Below the side opening of a warehouse robot, something has to bridge the gap between the front and rear body shells, in front of the drive wheel.

Measure from the middle of the opening and from the floor. Frame lugs lie behind it, from 112 mm outward on each side and from 62 to 92 mm high. They are tapped M5 at ±125, ±178 and ±203, all 76 mm up. The shells cover it from ±157 outward, and their inner faces stand 4 mm outside the lugs. The tyre's sidewall turns 4 mm inside the lugs' outer plane and must never be touched, even when a shoe pushes inward with 300 N at the middle. The frame's bulkheads end at ±222. Indoor use, 400 a year.

The gap between lugs and shells sets the thickness at 4 mm; what remains is stiffness. Pushed with 300 N across the 224 mm between the lugs, a strip 35 high bends 1.8 mm in steel, at 180 MPa. Aluminium would bend about 5.4 mm and rub on the tyre, so it is S235.

It is a flat laser-cut strip, 434 x 35, with corners of 2 mm. Six 5.5 mm holes match the lugs. The outer four also take the shells' screws, so one screw clamps shell, sill and lug together. The edges are within reach of hands and shoes, so they are brushed to a 0.3 break before painting.

The model, in FreeCAD:

```python
"""Sill. Its lower edge lies on z = 0, 62 mm above the floor, and its inner face on y = 0, with the outside toward -y."""

import math
import FreeCAD as App
import Part
from FreeCAD import Vector

CLEAR = {3: 3.4, 4: 4.5, 5: 5.5, 6: 6.6, 8: 9, 10: 11, 12: 13.5}
EDGE_BREAK = 0.3  # brushed onto the cut edges of sheets that are too long for the tumbler
SPOT_D = 24
BULK_X, BULK_T = 222, 5  # outer face of a bulkhead
BULK_IN = BULK_X - BULK_T
SHELL_Z = 62
SILL_T, SILL_H = 4, 35
SKIRT_Z = 76
SILL_SCREW_X = 125
SHELL_SCREW_X = (178, 203)


def cut_edges(sheet, t):
    """Where a sheet's two skins meet its cut faces. Round holes of up to SPOT_D are left out: screws cover them."""
    return [e for e in sheet.Edges if abs(e.Length - t) > 0.01 and not (len(e.Vertexes) == 1 and e.Length < math.pi * SPOT_D + 1)]


brushed = True

sill = Part.makeBox(2 * BULK_IN, SILL_T, SILL_H, Vector(-BULK_IN, -SILL_T, 0))
sill = sill.makeFillet(2, [e for e in sill.Edges if abs(e.Length - SILL_T) < 0.01])
holes = [
    Part.makeCylinder(CLEAR[5] / 2, SILL_T, Vector(s * x, 0, SKIRT_Z - SHELL_Z), Vector(0, -1, 0))
    for s in (-1, 1)
    for x in (SILL_SCREW_X, *SHELL_SCREW_X)
]
sill = sill.cut(holes)
if brushed:
    sill = sill.makeChamfer(EDGE_BREAK, cut_edges(sill, SILL_T))

result = sill
Part.show(result)
```
